- Keeps a lift platform from rising off its rollers. The roller axle ends in a round tail, which this part must catch from below while letting it run along.
- Datum: the axle's centre line, and the outer face of the lift arm beside it.
- The tail is 24 mm across and reaches from 21.5 to 36.5 mm outboard of that face. It travels 492 mm.
- The arm needs a 25 mm finger gap.
- A 6 mm plate under the platform carries this part. Its inner face is 45 mm outboard. It reaches from 37.5 mm above the axle to 22.5 mm below, and runs for about 460 mm, beginning 30 mm before the tail's first position.
- Upward pull: 1 kN on each side, when someone pushes against the empty platform's posts.
- 60 a year, in dusty air.

The tail needs a floor below it, an open side toward the axle and a back to fix to the plate. A small channel lying on its side has all three.

I use 40 x 20 x 5 channel in S355, sawn to 540 mm. Its back is welded to the plate, and its flanges reach inward to exactly 25 mm from the arm. Inside it is 30 mm high, so the 24 mm tail has 3 mm above and below and doesn't rub in normal use. The tail lies 11.5 mm deep between the flanges and 3.5 mm from the web.

The length covers the 492 mm of travel with 30 mm to spare at one end and 18 at the other.

When the platform lifts, the lower flange meets the tail. With 1 kN acting 9 mm from the web over 30 mm of length, it bends with about 72 MPa. The last 80 mm or so stand past the plate; with the tail at its last position they bend with 1,000 x 65 / 3,650 = 18 MPa.

The part in FreeCAD (millimetres):

```python
"""Guide channel.

X runs along it, from the middle of its length. Its back lies on z = 0, which is 45 mm outboard of the arm's face,
and its flanges point along +Z, toward the arm. The axle's centre line is at the height y = 0.
"""

import FreeCAD as App
import Part
from FreeCAD import Vector

GUIDE_CHANNEL, GUIDE_CHANNEL_L = {"w": 40, "h": 20, "wall": 5}, 540  # behind the guide plate; the tails stay in it at full height

w, h, wall = GUIDE_CHANNEL["w"], GUIDE_CHANNEL["h"], GUIDE_CHANNEL["wall"]

outside = Part.makeBox(GUIDE_CHANNEL_L, w, h, Vector(-GUIDE_CHANNEL_L / 2, -w / 2, 0))
inside = Part.makeBox(GUIDE_CHANNEL_L + 2, w - 2 * wall, h, Vector(-GUIDE_CHANNEL_L / 2 - 1, -w / 2 + wall, wall))

result = outside.cut(inside)
Part.show(result)
```
